- Closes the outer end of a track pulley: keeps the belt on, and the pulley's bearing in. It turns with the pulley.
- Datum: the pulley's outer end face and axis.
- Pulley: 74.6 mm over the teeth, with six M4 inserts on a 58 mm circle. The belt's back runs at 78.6 mm diameter.
- Bearing: outer ring 37 mm, flush with the face; its inner ring stands still.
- A fixed spacer, 28 mm in diameter, passes through the middle. It widens to 36 mm at 3.6 from the face.
- A fixed rod-end shank crosses in front, its near side 4.75 from the face.
- Side push from the belt: at most 325 N, one track's share of the robot's full load when it travels sideways.
- Volume: 20 yearly.

Two diameters do the work. At 84 mm the rim stands 2.7 mm above the belt's back, so the edge cannot climb over it. The 34 mm bore covers the bearing's outer ring by 1.5 mm all round, yet leaves 3 mm round the fixed spacer.

Thickness is limited by what stands still outside. With 3 mm of 6061-T6 there is 0.6 mm to the spacer's shoulder and 1.75 mm to the rod-end shank. An M4 button head, 2.2 high, would strike that shank on every turn, so the six holes are countersunk; the cone takes 2.45 of the 3 mm. Even if the 325 N pushes at one point of the rim, the nearest insert takes only about 0.2 kN.

The blank is laser-cut, then drilled and countersunk, tumbled to take off the burr that would cut the belt, and anodised.

The model, in FreeCAD:

```python
"""Idler disc."""

import FreeCAD as App
import Part
from FreeCAD import Vector
from math import cos, radians, sin

CLEAR = {3: 3.4, 4: 4.5, 5: 5.5, 6: 6.6, 8: 9, 10: 11}
SINK = {3: 8.7, 4: 9.4}
BOLT_R, BOLTS = 29, 6
DISC_T = 3
DISC_BORE = 34
IDLER_DISC_D = 84
Z = Vector(0, 0, 1)


def polar(radius, angle):
    return radius * cos(radians(angle)), radius * sin(radians(angle))


def countersunk(body, d, depth, at, along):
    hole = Part.makeCylinder(CLEAR[d] / 2, depth, at, along)
    sink = Part.makeCone(SINK[d] / 2, CLEAR[d] / 2, (SINK[d] - CLEAR[d]) / 2, at, along)
    return body.cut(hole).cut(sink)


DISC_SCREWS = [polar(BOLT_R, k * 360 / BOLTS) for k in range(BOLTS)]

part = Part.makeCylinder(IDLER_DISC_D / 2, DISC_T)
part = part.cut(Part.makeCylinder(DISC_BORE / 2, DISC_T))
for x, y in DISC_SCREWS:
    part = countersunk(part, 4, DISC_T, Vector(x, y, DISC_T), -Z)

result = part
Part.show(result)
```
